A motor's plug connection sits on a small board at its rear edge, and owners will pull and push that plug by hand. This piece must shield the connector and hold the board against 30 N either way, so that it doesn't drag on the winding's wires.

Datum: the shaft axis for height, the stator's rear face for depth (rearward positive).
- Stator: top at height 21.
- Board: 19.4 mm wide, 1 thick, front face at depth 4.5, from height 15.7 to 25.2. Behind it, the connector's pin tails reach depth 6, up to 6.6 mm either side of the middle.
- Connector on its front: 17.5 mm wide, heights 21.3 to 25.1, reaching forward to depth −1.5; the plug enters from the front.
- Rear bell, fitted afterwards from behind: an opening 22.36 mm wide at the stator, 6.4 deep, with a cross-slot 24.36 mm wide at heights 17.6 to 19.6. Both narrow 3.5° a side toward the floor. The bell's top is at height 21.

The motor runs hot and is shipped by parcel. 100,000 a year.

The board is already soldered when this piece arrives, so the housing is open below and slides down over the board's edges. A ledge on each side wall overlaps the board's front by 0.8 mm and takes the pull. Two ribs, 16 mm apart, back the board against the push. A 1 mm board may measure 1.1. With ribs right behind the nominal board, the space between them and the ledges would narrow to 1.01 mm at the board's top edge, and a thick one would jam. So the ribs stand 0.15 mm further back, at depth 5.65 under the roof, which leaves 1.16 mm.

Below the hood, two legs go 2.85 mm down into the bell's opening. Their feet reach about 1 mm a side into the cross-slot, so the housing can't lift. The legs are 6.2 mm long in a 6.4 mm opening. A crush rib on each stands 0.15 mm beyond the floor, so that the bell clamps the housing against the stator. The cast floor can lie 0.1 mm deeper: ribs of 0.04 mm would then leave the housing loose by 0.06, while these are still crushed by 0.05. It can also lie 0.1 mm shallower, and the legs end short of it so that the crushed plastic has somewhere to go and doesn't hold the bell off the stator.

The hood's roof and back are 1.1 mm thick, and it reaches 1.3 mm forward over the stator, round the connector. Its top is at height 26.4.

It is moulded in PBT-GF30 V0, which stays stiff when warm and is flame-retardant. The inside has 0.5° of draft, and the legs follow the bell's 3.5°.

CAD program (CadQuery, mm):

```python
"""Socket housing. z is up from the shaft, y back from the stack. It slides down over the board's edges; the rear bell then takes its feet."""

import math
import cadquery as cq

FRAME = 42  # NEMA 17 flange
DRAFT_IN = 3.5
STOCK = 0.3  # turned off the rear bell's cast rim
LEAD_IN = 0.3
REAR_POCKET = 6.4
GATEWAY_W, GATEWAY_FROM = 22.4, 15.2  # the opening for the socket
KEEPER_W, KEEPER_FROM, KEEPER_TO = 24.4, 17.6, 19.6  # T-slot for the feet of the socket housing
LINER_DRAFT = 0.5
CROWN_H = 4.5
BOARD_W = 19.4
BOARD_T = 1
HEADER_W = 17.5
HOOD_WALL, HOOD_TOP, HOOD_LIP, HOOD_PLAY, BACK_W = 1.1, 26.4, 1.3, 0.15, 25
SILL = FRAME / 2 + HOOD_PLAY
LEG_H, LEG_PLAY, LEG_L = 3, 0.05, REAR_POCKET - 0.2  # legs and feet fill the rear bell's opening and T-slot, but for some room for the crushed ribs
CRUSH_D, CRUSH_TIGHT = 0.6, 0.15  # a rib on each leg, which the bell's floor crushes, even if cast 0.1 deeper: the housing is clamped to the stack
BOARD_PLAY, LEDGE_PLAY = 0.1, 0.07  # a ledge on each side wall lies before the board and takes the plug's pull
PAD_PITCH, PAD_W, PAD_PLAY = 16, 0.9, 0.15  # two ribs behind the board take its push; the play lets in a board of 1.1


def slope(angle):
    return math.tan(math.radians(angle))


def both_sides(side):
    return [*side, *[(-x, y) for x, y in reversed(side)]]


def gateway(depth, inset=0):
    """The opening for the socket and its T-slot, from the cast rim."""
    rim = cq.Plane(origin=(0, 0, 0), xDir=(-1, 0, 0), normal=(0, 1, 0))
    opening = (
        cq.Workplane(rim)
        .center(0, GATEWAY_FROM + inset + FRAME / 4)
        .rect(GATEWAY_W - 2 * inset, FRAME / 2)
        .extrude(depth, taper=DRAFT_IN)
    )
    keeper = (
        cq.Workplane(rim)
        .center(0, (KEEPER_FROM + KEEPER_TO) / 2)
        .rect(KEEPER_W - 2 * inset, KEEPER_TO - KEEPER_FROM - 2 * inset)
        .extrude(depth, taper=DRAFT_IN)
    )
    return opening.union(keeper)


def hood_side(depth):
    """Half the housing's width so far behind the stack: it follows the draft of the bell's opening."""
    return GATEWAY_W / 2 - LEG_PLAY - (depth + STOCK) * slope(DRAFT_IN)


def socket_room():
    """For the header and, behind the two ledges, the board; open forward and downward."""
    header, board, ledge = HEADER_W / 2 + HOOD_PLAY, BOARD_W / 2 + BOARD_PLAY, CROWN_H - LEDGE_PLAY
    return (
        cq.Workplane("XY", origin=(0, 0, SILL - LEG_H))
        .polyline(both_sides([
            (board, -HOOD_LIP - 1),
            (board, ledge - HOOD_WALL),
            (header, ledge - HOOD_WALL),
            (header, ledge),
            (board, ledge),
            (board, REAR_POCKET + HOOD_PLAY),
        ]))
        .close()
        .extrude(HOOD_TOP - HOOD_WALL - SILL + LEG_H, taper=LINER_DRAFT)
    )


back, roof = REAR_POCKET + HOOD_PLAY + HOOD_WALL, HOOD_TOP - HOOD_WALL
pad_l = HOOD_WALL + PAD_W / 2
pad = (
    cq.Workplane("XY", origin=(0, 0, roof))
    .center(0, CROWN_H + BOARD_T + PAD_PLAY + pad_l / 2)
    .rect(PAD_W, pad_l)
    .extrude(SILL - roof, taper=LINER_DRAFT)
    .faces("<Z")
    .edges("<Y")
    .chamfer(2 * LEAD_IN)
)

# legs and feet
legs = gateway(LEG_L, LEG_PLAY + STOCK * slope(DRAFT_IN)).intersect(
    cq.Workplane("XY", origin=(0, 0, SILL - LEG_H)).box(FRAME, FRAME, LEG_H, centered=(True, True, False))
)

# hood and back plate
hood = (
    cq.Workplane("XY", origin=(0, 0, SILL))
    .polyline(both_sides([
        (hood_side(-HOOD_LIP), -HOOD_LIP),
        (hood_side(REAR_POCKET), REAR_POCKET),
        (BACK_W / 2, REAR_POCKET),
        (BACK_W / 2, back),
    ]))
    .close()
    .extrude(HOOD_TOP - SILL, taper=LINER_DRAFT)
)

crush_ribs = (
    cq.Workplane("XY", origin=(0, REAR_POCKET + CRUSH_TIGHT - CRUSH_D / 2, SILL - LEG_H))
    .rarray(hood_side(LEG_L) + BOARD_W / 2 + BOARD_PLAY, 1, 2, 1)
    .circle(CRUSH_D / 2)
    .extrude(LEG_H)
)

housing = (
    legs.union(hood)
    .cut(socket_room())
    .union(pad.translate((-PAD_PITCH / 2, 0, 0)))
    .union(pad.translate((PAD_PITCH / 2, 0, 0)))
    .union(crush_ribs)
)

result = housing
```
